On the roof of a driverless truck, two contacts side by side take the charging current from a dock. This is one of them; we build 200 a year.

The dock's shoe comes down from above, 20 mm wide, and slides along as the truck rolls in. It needs at least 270 mm of run. The truck parks within 10 mm to either side. Current is 100 A at 24 V. The other pole's centre line lies 95 mm away, and at least 40 mm of air should stay between the two.

Below is a flat plastic plate. Two M8 screws pass down through it, 215 mm apart, the rear one 25 mm from the contact's rear end. Round each, a copper sleeve 16 mm across comes up through the plate and presses on the contact's underside; the rear one leads the current to the cable. Nothing may stand up in the shoe's path.

A flat copper strip, laser-cut and left bare, is the whole part. It is 44 mm wide: a 20 mm shoe that lands 10 mm off to either side needs 40. That leaves 95 − 44 = 51 mm of air to the other pole. The length is 310 mm, with the front screw 70 mm from its end.

Thickness comes from the screws, not from the current. An M8 countersunk head needs a sink about 4.5 mm deep to lie flush, so the strip is 6 mm thick and keeps some straight bore below it. At 100 A the section of 264 mm² carries only 0.4 A/mm² and stays cool. The sleeve's end face, about 110 mm², carries 0.9.

The corners have a radius of 8 mm, which takes off the sharp points in plan. It doesn't help the shoe over the end: a square front edge is a step of 6 mm, on which a shoe that is already down catches as the truck rolls in. So the top has a milled slope over the front 20 mm, down to 1 mm thick at the end; that leaves 290 mm of level run, and 270 are needed. The last 1 mm keeps the end from being a knife edge; a shoe that comes in lower than that needs a rounded or bevelled edge of its own to ride up. The underside is plain, because it has to lie flat on the sleeves.

The model, in CadQuery:

```python
"""Charging rail. x runs toward the truck's rear, and the strip's rear end is at x = -390; its underside is at z = 0."""

import cadquery as cq

CLEAR = {3: 3.4, 4: 4.5, 5: 5.5, 6: 6.6, 8: 9, 10: 11, 12: 13.5, 16: 17.5}  # ISO 273 medium
CHARGE_RAIL_X = (-700, -390)
CHARGE_RAIL_T = 6
CHARGE_RAIL_RAMP = (20, 1)  # length of the slope at the front, and the thickness left at its end

CHARGE_STUDS = [(x, 0) for x in (CHARGE_RAIL_X[0] + 70, CHARGE_RAIL_X[1] - 25)]

strip = (
    cq.Workplane("XY", origin=(CHARGE_RAIL_X[0], 0, 0))
    .box(CHARGE_RAIL_X[1] - CHARGE_RAIL_X[0], 44, CHARGE_RAIL_T, centered=(False, True, False))
    .edges("|Z")
    .fillet(8)
)

# the shoe slides up this slope as the truck rolls in
length, left = CHARGE_RAIL_RAMP
rise = CHARGE_RAIL_T - left
ramp = (
    cq.Workplane("XZ", origin=(CHARGE_RAIL_X[0], 0, left))
    .polyline([(-length, -rise), (2 * length, 2 * rise), (-length, 2 * rise)])
    .close()
    .extrude(30, both=True)
)
strip = strip.cut(ramp)

# clearance holes, countersunk for ISO 10642
strip = (
    strip.faces(">Z")
    .workplane(origin=(0, 0, CHARGE_RAIL_T))
    .pushPoints(CHARGE_STUDS)
    .cskHole(CLEAR[8], 2 * 1.12 * 8, 90)
)

result = strip
```
